- One of two arms that lift a tray through slots in a housing roof and tip it by 71°.
- Datum: hinge axis; x toward the tray, z up, tray level, mm.
- Shaft: 14 seat with a 16 shoulder; a 4 mm cross pin, 32 long, at 120° from x.
- Tray carrier: underside at z 51; M4 screws from above at x 90, 124 and 158.
- Roof: z 45.5 to 48. Slot 10 wide, x -5 to 168; the roof goes on beyond its ends.
- Link: M6 pin at x -8.8, z -39, on the rear arm only. Its key comes from the front, through the other arm.
- Tipped, the arm rests on a 12 mm sleeve at x -8.9, z 31.3.
- Moment from the tray: 15 N m in all, brought in at the rear arm's link. The arms stand 60 apart; the load's centre lies 55 behind the rear one.
- 6,000 a year.

A straight arm would strike the roof beyond the slot's end once the tray hangs over the side. The neck therefore runs out low from the hinge, turns up at a knee 65 mm away and only then meets the carrier. Tipped, it stands upright in the slot.

All of that is a flat outline, so the arm is laser-cut from 8 mm 6061, which leaves 1 mm on each side in the slot. The load lies behind both arms, so the rear neck takes 15 x 115 / 60 = 29 N m. At 16 mm depth that is 29,000 / 341 = 85 MPa.

The rear hub passes this on beside its pin hole. With a 16 mm radius, 9 x 4 mm of metal remain on each side there, and the stress is at most 29,000 / 625 = 46 MPa.

Both arms are the same piece. The front one doesn't need the M6 hole for a pin, but the key for the rear pin goes through it. The top beam is 12 mm deep, to give the M4 threads length.

The part in FreeCAD (millimetres):

```python
"""Tilt arm, drawn flat: y here is the brief's z, and z runs along the hinge axis from the middle of the arm's thickness."""

import math
import FreeCAD as App
import Part
from FreeCAD import Vector


def polar(radius, angle, about=(0, 0)):
    return about[0] + radius * math.cos(math.radians(angle)), about[1] + radius * math.sin(math.radians(angle))


def crossing(a, reach_a, b, reach_b):
    """The point at these distances from a and b, on the left of the line from a to b."""
    span = math.dist(a, b)
    turn = math.acos((reach_a**2 + span**2 - reach_b**2) / (2 * reach_a * span))
    return polar(reach_a, heading(a, b) + math.degrees(turn), a)


def heading(a, b):
    return math.degrees(math.atan2(b[1] - a[1], b[0] - a[0]))


TRAY_Z = 128
TRAY_PAD_H = 1
LINK_PIN = (8, 16, 6, 11, 13, 5.5)  # ISO 7379: shoulder, its length, thread, its length, head, its height
HINGE, MOTOR_AT = (-140, 70), (-30, 70)
ROCKER, CRANK, LINK = 40, 23, 102
ROCKER_PIN = crossing(MOTOR_AT, LINK + CRANK, HINGE, ROCKER)  # dead centre with the tray level
CARRIER_T = 6
CARRIER_Z = TRAY_Z - TRAY_PAD_H - CARRIER_T
ARM_T, ARM_KNEE, ARM_NECK, ARM_BEAM, ARM_REACH = 8, (65, 10), 16, 12, 166
ARM_HUB_R, ARM_HUB_BLEND = 16, 6  # the hub carries the whole tipping moment from lobe to neck, past the pin's hole
ARM_TOP = CARRIER_Z - HINGE[1]
ARM_SCREW_XS, ARM_LEAD_IN = (-50, -16, 18), 0.3
CROSS_PIN_D = 4
CROSS_PIN_ANGLE = 120
EYE_R = 7.5
SHAFT_SEAT_D = 14

(x, z), w = ARM_KNEE, ARM_NECK / 2
lobe = heading(HINGE, ROCKER_PIN)
bottom = Vector(0, 0, -ARM_T / 2)
thickness = Vector(0, 0, ARM_T)

corners = [((0, -w), 0), ((x + w, z - w), 18), ((x + w, ARM_TOP - ARM_BEAM), 8), ((ARM_REACH, ARM_TOP - ARM_BEAM), 4),
           ((ARM_REACH, ARM_TOP), 3), ((x - w, ARM_TOP), 12), ((x - w, z + w), 6), ((0, w), 0)]
points = [Vector(*p) + bottom for p, _ in corners]
arm = Part.Face(Part.makePolygon(points + points[:1])).extrude(thickness)
for p, r in corners[1:-1]:
    arm = arm.makeFillet(r, [e for e in arm.Edges if math.dist((e.CenterOfMass.x, e.CenterOfMass.y), p) < 0.01])

eye = polar(ROCKER, lobe)
a, b, tip, c, d = [Vector(*p) + bottom for p in (
    polar(EYE_R, lobe - 90), polar(EYE_R, lobe - 90, eye), polar(ROCKER + EYE_R, lobe),
    polar(EYE_R, lobe + 90, eye), polar(EYE_R, lobe + 90))]
rocker = Part.Face(Part.Wire([
    Part.LineSegment(a, b).toShape(),
    Part.Arc(b, tip, c).toShape(),
    Part.LineSegment(c, d).toShape(),
    Part.LineSegment(d, a).toShape(),
])).extrude(thickness)
hub = Part.makeCylinder(ARM_HUB_R, ARM_T, bottom)
arm = arm.multiFuse([rocker, hub]).removeSplitter()
arm = arm.makeFillet(ARM_HUB_BLEND, [
    e for e in arm.Edges
    if abs(e.CenterOfMass.z) < 0.01 and abs(math.hypot(e.CenterOfMass.x, e.CenterOfMass.y) - ARM_HUB_R) < 0.01])
arm = arm.cut(Part.makeCylinder(LINK_PIN[2] / 2, ARM_T, Vector(*eye) + bottom))

arm = arm.cut(Part.makeCylinder(SHAFT_SEAT_D / 2, ARM_T, bottom))
for side in (1, -1):
    arm = arm.cut(Part.makeCone(SHAFT_SEAT_D / 2 + ARM_LEAD_IN, SHAFT_SEAT_D / 2, ARM_LEAD_IN,
                                Vector(0, 0, side * ARM_T / 2), Vector(0, 0, -side)))

arm = arm.cut([Part.makeCylinder(4 / 2, ARM_BEAM, Vector(x - HINGE[0], ARM_TOP, 0), Vector(0, -1, 0))
               for x in ARM_SCREW_XS])

cross = Vector(*polar(1, CROSS_PIN_ANGLE))
arm = arm.cut(Part.makeCylinder(CROSS_PIN_D / 2, 4 * ARM_HUB_R, cross * (-2 * ARM_HUB_R), cross))

result = arm
Part.show(result)
```
